Design the housing that joins a robot's upper arm to its rolling forearm. Measure from the elbow axis: x forward, y along the axis, z up.

From square to the upper arm it swings 62° down and 173° up and over. It moves between cheeks 106 mm apart at their round pads about the axis, which are at most 80 mm across, and 110 mm apart beyond them, over a floor 134 mm below the axis. On the +y side sits the elbow reducer: flange 93 mm, output face at y 52, 38 mm long, eight M5 on 82 mm. Opposite are a 30 x 42 x 7 bearing and a 35 x 42 x 4 seal outside it, ending at y -51.

The forearm's roll axis points forward at z 75. Its reducer has an 80 mm flange, output face at x 88, 38 mm length and eight M4 on 71 mm. Its motor, 40 mm square, lies from x 21 back to x -63, at y -16.5 and z 44. A cable bundle enters through the bearing and leaves along the roll axis. On its way a saddle holds it to the inside of the sloping underside, with two M4 screws 20 mm apart that come from outside.

Peak torques are 90 N m at the elbow and 40 N m in roll. Fitters must reach motor, belt and cables. Water must stay out.

Two reducers at right angles need bores held true to each other in one stiff box, so this is a sand casting in A356, milled from three sides and on an angle plate.

The box is 102 mm wide, which leaves 2 mm to the pad on each cheek. Round the elbow axis its radius is 52 mm, leaving about 5 mm of metal outside the 93 mm reducer bore. Most other walls are 5 mm. A 9 mm web behind each reducer takes its eight screws.

The motor's tail reaches back past any full-height upright rear wall that would clear the fork. The housing is therefore cut off obliquely at 43°, and the tail passes through the opening. That one opening, about 170 x 102 mm over its seat, also gives the fitter access to belt, plugs and cables. Six M4 holes in the seat hold a cover.

The cable saddle's two screws pass through 4.5 mm clearance holes in the underside, which would let water in. Each screw therefore has a bonded seal washer for M4 under its head, 8.6 mm across and 1 mm thick, which lies on the flat of the underside. Through washer and 5 mm wall, an M4 x 12 screw reaches 6 mm into the saddle.

A boss on the -y side is tapped M8 for a padded travel stop.

The part in FreeCAD (millimetres):

```python
"""Elbow housing."""

import math
import FreeCAD as App
import Part
from FreeCAD import Vector

ELBOW_OFFSET = 75
WALL, DRAFT, STOCK = 5, 1.2, 2  # sand castings
LEAD_IN = 0.5  # chamfer of a seat
SMALL_PRESS = 0.02
CLEARANCE = {3: 3.4, 4: 4.5, 5: 5.5, 6: 6.6, 8: 9, 10: 11}
PITCH = {3: 0.5, 4: 0.7, 5: 0.8, 6: 1, 8: 1.25, 12: 1.5, 20: 1.5}
CENTRE = ((0, 0),)


def frame(origin, x_dir, z_dir):
    return App.Placement(origin, App.Rotation(x_dir, z_dir.cross(x_dir), z_dir, "ZXY"))


def shift(plane, x, y, z=0):
    """The plane moved along its own axes."""
    return plane * App.Placement(Vector(x, y, z), App.Rotation())


def top(z, x=0, y=0):
    return frame(Vector(x, y, z), Vector(1, 0, 0), Vector(0, 0, 1))


def near(y, x=0, z=0):
    """Faces +Y; its second coordinate runs along -Z."""
    return frame(Vector(x, y, z), Vector(1, 0, 0), Vector(0, 1, 0))


def far(y, x=0, z=0):
    """Faces -Y, at that distance from the middle; its coordinates are X and Z."""
    return frame(Vector(x, -y, z), Vector(1, 0, 0), Vector(0, -1, 0))


def front(x, y=0, z=0):
    return frame(Vector(x, y, z), Vector(0, 1, 0), Vector(1, 0, 0))


def polar(radius, angle):
    return radius * math.cos(math.radians(angle)), radius * math.sin(math.radians(angle))


def ring(pcd, count, start=0):
    return tuple(polar(pcd / 2, start + 360 * k / count) for k in range(count))


def wrap(*circles):
    """The sides of a band laid anticlockwise round circles (x, y, r).

    A side is its outward normal, its distance from the origin and the radius of the corner where it starts."""
    sides = []
    for (x0, y0, r0), (x1, y1, r1) in zip(circles, circles[1:] + circles[:1]):
        out = Vector(*polar(1, math.degrees(math.atan2(y1 - y0, x1 - x0) - math.acos((r0 - r1) / math.hypot(x1 - x0, y1 - y0)))))
        sides.append((out, out.dot(Vector(x0, y0, 0)) + r0, r0))
    return sides


def corners(sides, by=0):
    """Centre, start, middle and finish of each corner, with the sides moved inwards; inner corners become round."""
    found = []
    for (n0, h0, _), (n1, h1, r) in zip(sides[-1:] + sides[:-1], sides):
        turn = n0.x * n1.y - n0.y * n1.x
        radius = r - by if r or turn < 0 else 0
        p0, p1 = h0 - by - radius, h1 - by - radius
        centre = Vector((p0 * n1.y - p1 * n0.y) / turn, (p1 * n0.x - p0 * n1.x) / turn, 0)
        found.append((centre, centre + n0 * radius, centre + (n0 + n1).normalize() * radius, centre + n1 * radius))
    return found


def slab(sides, half, draft=DRAFT):
    """A side outline (X, Z), drafted both ways from the parting at Y = 0."""
    parting = corners(sides)
    end = corners(sides, half * math.tan(math.radians(draft)))
    faces = []
    for height in (Vector(0, 0, half), Vector(0, 0, -half)):
        rim = []
        for k, (centre, start, middle, finish) in enumerate(end):
            a, b = parting[k - 1][3], parting[k][1]
            c, d = start + height, end[k - 1][3] + height
            faces.append(Part.Face(Part.makePolygon([a, b, c, d, a])))
            rim.append(Part.makeLine(d, c))
            if start.distanceToPoint(finish) > 1e-6:
                n0, n1 = sides[k - 1][0], sides[k][0]
                faces.append(Part.makeLine(b, c).revolve(centre, n0.cross(n1), math.degrees(n0.getAngle(n1))))
                rim.append(Part.Arc(c, middle + height, finish + height).toShape())
        faces.append(Part.Face(Part.Wire(rim)))
    shell = Part.Compound(faces)
    shell.sewShape()
    solid = Part.Solid(shell.Shells[0])
    if solid.Volume < 0:
        solid.reverse()
    return solid.transformed(far(0).toMatrix())


def post(plane, w, h, radius, depth):
    """A block with rounded corners, from a plane down."""
    box = Part.makeBox(w, h, depth, Vector(-w / 2, -h / 2, -depth))
    box = box.makeFillet(radius, [e for e in box.Edges if e.BoundBox.ZLength > depth / 2])
    return box.transformed(plane.toMatrix())


def spin(profile, plane):
    """Revolves corners (diameter, height) about the plane's normal."""
    points = [Vector(d / 2, 0, z) for d, z in profile]
    face = Part.Face(Part.makePolygon(points + points[:1]))
    return face.revolve(Vector(0, 0, 0), Vector(0, 0, 1), 360).transformed(plane.toMatrix())


def holes(plane, at, d, depth, tap=0, sink=(0, 0), blind=False):
    """Drilled from a plane. tap: threaded depth, d being the thread; sink: counterbore (d, depth)."""
    drill = round(d - PITCH[d], 2) if tap else d
    full = tap or depth
    over = 0 if blind else 1
    wall = [(d, -full), (drill, -full), (drill, -depth - over)] if full < depth else [(d, -full - over)]
    above = 2 * STOCK if sink[0] else 1
    mouth = [(sink[0], above), (sink[0], -sink[1]), (d, -sink[1])] if sink[0] else [(d, above)]
    profile = [(0, above), *mouth, *wall, (0, -depth - over - 0.3 * drill * blind)][::-1]
    return Part.Compound([spin(profile, shift(plane, *p)) for p in at])


def tapped(plane, at, d, length, blind=True, **more):
    return holes(plane, at, d, length + round(2.5 * PITCH[d], 1) * blind, tap=length, blind=blind, **more)


def clear(plane, at, d, depth, **more):
    return holes(plane, at, CLEARANCE[d], depth, **more)


def zero_mark(plane):
    """One of two dimples that stand side by side when their joint is at zero."""
    return holes(plane, CENTRE, 2, 0.3, blind=True)


def seat(plane, d, depth, start=0, fit=False):
    """A round pocket from start to depth below a plane. fit: H7, or P7 for the bearing, with a lead-in."""
    mouth = d + 2 * LEAD_IN * fit
    edge = [(d, -start - LEAD_IN), (mouth, -start)] * fit
    return spin([(0, -depth), (d, -depth), *edge, (mouth, STOCK - start), (0, STOCK - start)], plane)


def facing(plane, w, h, stock=STOCK):
    """Everything above the plane is faced off, within w x h."""
    return Part.makeBox(w, h, stock + 1, Vector(-w / 2, -h / 2, 0)).transformed(plane.toMatrix())


def machine(shape, cuts):
    for tool in cuts.values():
        shape = shape.cut(tool)
    return shape.removeSplitter()


# Strain wave units: flange diameter, length, and the flange's bolt circle (diameter, count)
R3_OD, R3_LENGTH, R3_FIXING = 93, 38, (82, 8)  # size 20
R4_OD, R4_LENGTH, R4_FIXING = 80, 38, (71, 8)  # hollow size 17
SMALL_BEARING = (30, 42, 7)
SMALL_SEAL = (35, 42, 4)
END_PLAY = 0.5  # each reducer locates its joint; the bearing opposite floats on its trunnion
SMALL_SEAT = SMALL_SEAL[2] + END_PLAY + SMALL_BEARING[2]
ARM_R1 = 53
ELBOW_HALF, ELBOW_R, ELBOW_FRONT, ELBOW_TOP, ELBOW_CHIN = 51, 52, 86, 124, 28
SEAM_AT, SEAM_ANGLE, SEAM_LENGTH = (-20, 0, 65), 43, 170
SEAM = App.Placement(Vector(*SEAM_AT), App.Rotation(Vector(0, 1, 0), -SEAM_ANGLE))
SEAM_SCREWS = tuple((u, side * (ELBOW_HALF - 5.5)) for u in (-76, -4, 76) for side in (1, -1))
J3_Y, J4_X, J4_WEB = 52, 88, 9
J3_SCREW, J3_SCREW_SUNK = (56, 38), 4  # sunk so far that its head passes inside the upper arm's cheek
STOP_BOSS, STOP_SHOULDER, STOP_THREAD, STOP_SUNK, STOP_PAD = 2, (10, 20), 13, 4, 26
J3_STOP = far(ELBOW_HALF + STOP_BOSS, *polar(75.3, 34.3))
KEEL_OUT = App.Rotation(Vector(0, 1, 0), 22.3).multVec(Vector(0, 0, -1))  # the way that the flat underside faces
KEEL = frame(
    KEEL_OUT * ELBOW_R,
    App.Rotation(Vector(0, 1, 0), 90).multVec(KEEL_OUT),
    KEEL_OUT - Vector(0, math.tan(math.radians(DRAFT)), 0),
)
SADDLE, SADDLE_SCREWS = shift(KEEL, 44.5, -8), ((10, 0), (-10, 0))
J4_SEAT = J4_X - R4_LENGTH
J4_AXIS = front(0, 0, ELBOW_OFFSET)
ELBOW_EARTH = shift(SEAM, 30, 40, -6)
ELBOW_CUTS = {
    "reducer bore": seat(near(ELBOW_HALF), R3_OD, ELBOW_HALF - J3_Y + R3_LENGTH, fit=True),
    "cap bore": seat(near(J3_Y - R3_LENGTH), 20, 10, fit=True),
    "reducer screws": tapped(near(J3_Y - R3_LENGTH), ring(*R3_FIXING), 5, 9, False),
    "side screw": tapped(near(ELBOW_HALF, *J3_SCREW), CENTRE, 6, J3_SCREW_SUNK + 12, sink=(12, J3_SCREW_SUNK)),
    "stop": tapped(J3_STOP, CENTRE, 8, STOP_SUNK + STOP_THREAD + 2, sink=(STOP_SHOULDER[0], STOP_SUNK)),
    "bearing bore": seat(far(ELBOW_HALF), SMALL_BEARING[1] - SMALL_PRESS, SMALL_SEAT, fit=True),
    "cable way": seat(far(ELBOW_HALF), 38, 16, start=SMALL_SEAT),
    "front": facing(shift(J4_AXIS, 0, 0, ELBOW_FRONT), 110, 104, 3),
    "J4 bore": seat(shift(J4_AXIS, 0, 0, ELBOW_FRONT), R4_OD, ELBOW_FRONT - J4_SEAT, fit=True),
    "J4 web": seat(shift(J4_AXIS, 0, 0, J4_SEAT), 62, J4_WEB + 2),
    "J4 screws": tapped(shift(J4_AXIS, 0, 0, J4_SEAT), ring(*R4_FIXING), 4, J4_WEB + 1, False),
    "cover seat": facing(SEAM, SEAM_LENGTH + 24, 110, 4),
    "cover screws": tapped(SEAM, SEAM_SCREWS, 4, 8.5),
    "saddle screws": clear(SADDLE, SADDLE_SCREWS, 4, WALL),  # closed by a bonded seal washer under each head
    "earth": tapped(ELBOW_EARTH, CENTRE, 4, 8.5, sink=(10, 0)),
    "J3 zero mark": zero_mark(far(ELBOW_HALF, 0, ARM_R1 + 3)),
    "J4 zero mark": zero_mark(top(ELBOW_TOP, ELBOW_FRONT - 4)),
}


def on_seam(along, above):
    spot = SEAM.multVec(Vector(along, 0, above))
    return spot.x, spot.z


def elbow_side():
    return wrap((0, 0, ELBOW_R), (62, ELBOW_CHIN + 5, 4), (62, ELBOW_TOP - 10, 4), (*on_seam(SEAM_LENGTH / 2 - 1, 0.2), 3), (*on_seam(1 - SEAM_LENGTH / 2, 0.2), 3), (-75, -19, 6))


def elbow_body():
    nose = ((0, ELBOW_CHIN - 0.5), (34, ELBOW_CHIN + 0.5), (ELBOW_HALF, 45), (ELBOW_HALF, ELBOW_TOP - 3), (ELBOW_HALF - 3, ELBOW_TOP - 1), (0, ELBOW_TOP))
    points = [Vector(42, y, z) for y, z in (*nose, *[(-y, z) for y, z in nose[-2:0:-1]])]
    block = Part.Face(Part.makePolygon(points + points[:1])).extrude(Vector(ELBOW_FRONT + STOCK + 1 - 42, 0, 0))
    radius = STOP_PAD / 2 - 1
    stop = Part.makeCone(radius, radius - 25 * math.tan(math.radians(3)), 25, J3_STOP.Base + Vector(0, 25, 0), Vector(0, -1, 0))
    return block.fuse(slab(elbow_side(), ELBOW_HALF)).fuse(stop).removeSplitter()


def elbow_room():
    web = J4_SEAT - J4_WEB
    chin, _, _, roof, back, keel = [(out, reach - WALL, max(r - WALL, 0)) for out, reach, r in elbow_side()]
    # the mouth under the cover
    along, above = Vector(*polar(1, SEAM_ANGLE)), Vector(*polar(1, SEAM_ANGLE + 90))
    seam_at = Vector(SEAM_AT[0], SEAM_AT[2], 0)
    mouth = [
        (along, along.dot(seam_at) + 78, 0),
        (above, above.dot(seam_at) + 8, 0),
        (along * -1, 77 - along.dot(seam_at), 0),
    ]
    sides = [chin, (Vector(0, 1, 0), 26, 0), (Vector(1, 0, 0), web, 0), roof, *mouth, roof, back, keel]
    room = slab(sides, ELBOW_HALF - WALL)
    room = room.cut(Part.makeCylinder(ELBOW_R - 0.5, ELBOW_HALF, Vector(0, J3_Y - R3_LENGTH - 9, 0), Vector(0, 1, 0)))
    room = room.cut(Part.makeCone(28, 28 - 14 * math.tan(math.radians(5)), 14, Vector(0, -ELBOW_HALF, 0), Vector(0, 1, 0)))
    for u, v in SEAM_SCREWS[2:4]:
        room = room.cut(post(shift(SEAM, u, v + math.copysign(3, v), 9), 11, 16, 5, 23))
    for u, v in SEAM_SCREWS[:2] + SEAM_SCREWS[4:]:
        room = room.cut(post(shift(SEAM, u + math.copysign(8, u), v + math.copysign(3, v), 9), 26, 16, 5, 23))
    return room.cut(post(shift(ELBOW_EARTH, 0, 3, STOCK), 12, 18, 5, 16))


part = elbow_body().cut(elbow_room())

result = machine(part, ELBOW_CUTS)
Part.show(result)
```
